This part joins a robot puppy's head to its neck, and lets the head tilt sideways. Origin: on the tilt axis, midway between the two supports; x runs along that axis.

- Servo horn: face at x = +17, 16 mm across, four M2 threads on a 12 mm circle.
- Bearing 4 × 9 × 4: outer face at x = -22.
- Head frame: a flat face 29 mm from the axis, with a 4.3 mm centre hole and four screw positions on 24 × 11 mm, the 24 along x.
- Neck block: it fills the space between the supports. Two stop bars on it, from x = -11.5 to -9, reach 19.5 mm from the axis toward the head frame. They need something 6 mm wide to strike, 22° either side of the middle.
- Loads: 90 N along x, 7 mm beyond the head frame's face, from a pull on the nose; 1.65 N m about x, from a hand on the side of the head with the servo off.

Make 30,000 a year.

The two supports and the flat face ask for a fork: two arms on a floor. Glass-filled nylon, injection moulded, gives the stiffness in one piece.

The arms are 2.5 mm thick and 19 mm wide. If the arm at the horn takes the whole 90 N, clamped at both ends over 24 mm, it sees 90 × 12 = 1,080 N mm on 19.8 mm³, about 55 MPa. Chamfers widen both arms at the floor.

For the stop, a shoulder 6 mm wide and 3.1 thick rises from the floor to 16.5 mm from the axis. The hand's 1.65 N m strikes it 18 mm out with 92 N, which bends its root with about 41 MPa.

The bearing sits in a 13 mm boss against a 1 mm lip, and enters from outside. On the other arm a raised corner stops the horn's rim on the axis, so only its angle has to be set before the screws go in. A 4.2 mm spigot centres the head frame. Slides form the holes along x and the seat. A third slide, from below the floor, forms the four screw holes.

The model, in CadQuery:

```python
"""Head yoke. In its own frame, which is upside down."""

import cadquery as cq

BEAD = 1.5
WALL = 2
RIB = 1.8
PLATE = 2.5
DRAFT = 0.6
RUN = 0.3  # the stop's shoulder reaches this far past the bars, on each side along x
BIG_CLEAR = 2.8
CLEAR = 2.2
BOSS = 4.2
LEAD_IN = 1.2
SERVO_SIZE = (34, 20, 23)
HORN_D = 16
HORN_TOP = 3
HORN_PCD = 12
BEARING_SMALL = (4, 5.6, 9, 4)
FORK_HALF = 17
FORK_R = 9.5
SHOULDER_WIDE = 6
SHOULDER_R = 16.5
TILT_Z = 182
BLOCK_FACE = FORK_HALF - HORN_TOP - SERVO_SIZE[2]  # where the back of a servo lies, along its axis
PIVOT_END = 22
YOKE_SCREWS = (24, 11)
FRAME_Z = 211


def both(points):
    """A symmetric outline from one half."""
    return [*points, *[(-x, y) for x, y in reversed(points) if x]]


def room_between(x0, x1, y0, y1, z0, z1):
    return cq.Workplane("XY", origin=(min(x0, x1), y0, z0)).box(abs(x1 - x0), y1 - y0, z1 - z0, centered=False)


def fork_holes():
    """What the side cores form in a fork whose axis is x: the horn's screw holes, and the seat of the bearing opposite."""
    _, _, seat, wide = BEARING_SMALL
    screws = (
        cq.Workplane("YZ", origin=(FORK_HALF - 1, 0, 0))
        .polarArray(HORN_PCD / 2, 0, 360, 4)
        .circle(CLEAR / 2)
        .extrude(PLATE + 1.5)
    )
    seat_r, shoulder_r = (seat - 0.04) / 2, (seat - 1.6) / 2
    bearing = (
        cq.Workplane("XY")
        .polyline([
            (1 - FORK_HALF, 0),
            (1 - FORK_HALF, shoulder_r),
            (wide - PIVOT_END, shoulder_r),
            (wide - PIVOT_END, seat_r),
            (0.4 - PIVOT_END, seat_r),
            (-PIVOT_END, seat_r + 0.4),
            (-PIVOT_END, 0),
        ])
        .close()
        .revolve(360, (0, 0, 0), (1, 0, 0))
    )
    return screws, bearing


def fork(reach, thick=PLATE):
    """Two arms about the x axis, on a floor whose underside lies reach below it."""
    outer, floor = FORK_HALF + PLATE, thick - reach
    section = both([
        (outer, -reach),
        (outer, FORK_R + 1),
        (FORK_HALF + LEAD_IN, FORK_R + 1),
        (FORK_HALF, FORK_R - 2),
        (FORK_HALF, floor + 2),
        (FORK_HALF - 2, floor),
    ])
    body = cq.Workplane("XZ").polyline(section).close().extrude(FORK_R + 1, both=True, taper=DRAFT)
    side = (
        cq.Workplane("YZ")
        .moveTo(-FORK_R, -2 * reach)
        .lineTo(FORK_R, -2 * reach)
        .lineTo(FORK_R, 0)
        .threePointArc((0, FORK_R), (-FORK_R, 0))
        .close()
        .extrude(2 * outer, both=True)
    )
    body = body.intersect(side)
    body = body.union(
        cq.Workplane("YZ", origin=(-PIVOT_END, 0, 0))
        .circle(BEARING_SMALL[2] / 2 + WALL)
        .extrude(PIVOT_END - outer + 0.5)
    )
    body = body.union(room_between(BLOCK_FACE - PLATE - RUN, BLOCK_FACE + RUN, -SHOULDER_WIDE / 2, SHOULDER_WIDE / 2, floor - 1, -SHOULDER_R))  # the stop's shoulder
    seat, edge = HORN_D / 2 + 0.05, FORK_R - 0.1  # the horn's rim stops in this corner, in line with its screw holes
    body = body.union(
        cq.Workplane("YZ", origin=(FORK_HALF - BEAD, 0, 0))
        .polyline([(-3, -seat - RIB), (edge, -seat - RIB), (edge, 1.3), (seat + 0.6, 1.3), (seat, 0), (seat, -seat), (-3, -seat)])
        .close()
        .extrude(BEAD + 0.5)
    )
    for hole in fork_holes():
        body = body.cut(hole)
    return body


reach = FRAME_Z - TILT_Z
yoke = fork(reach - 0.3)
yoke = yoke.union(
    cq.Workplane("XY", origin=(0, 0, -reach)).box(2 * FORK_HALF, 2 * FORK_R - 1, 1, centered=(True, True, False))
)  # flat seat for the head frame
yoke = yoke.union(cq.Workplane("XY", origin=(0, 0, -reach - 2)).circle(BOSS / 2).extrude(2))  # pilot
yoke = yoke.cut(
    cq.Workplane("XY", origin=(0, 0, -reach - 2))
    .rarray(*YOKE_SCREWS, 2, 2)
    .circle(BIG_CLEAR / 2)
    .extrude(2.3 + PLATE)
)

result = yoke
```
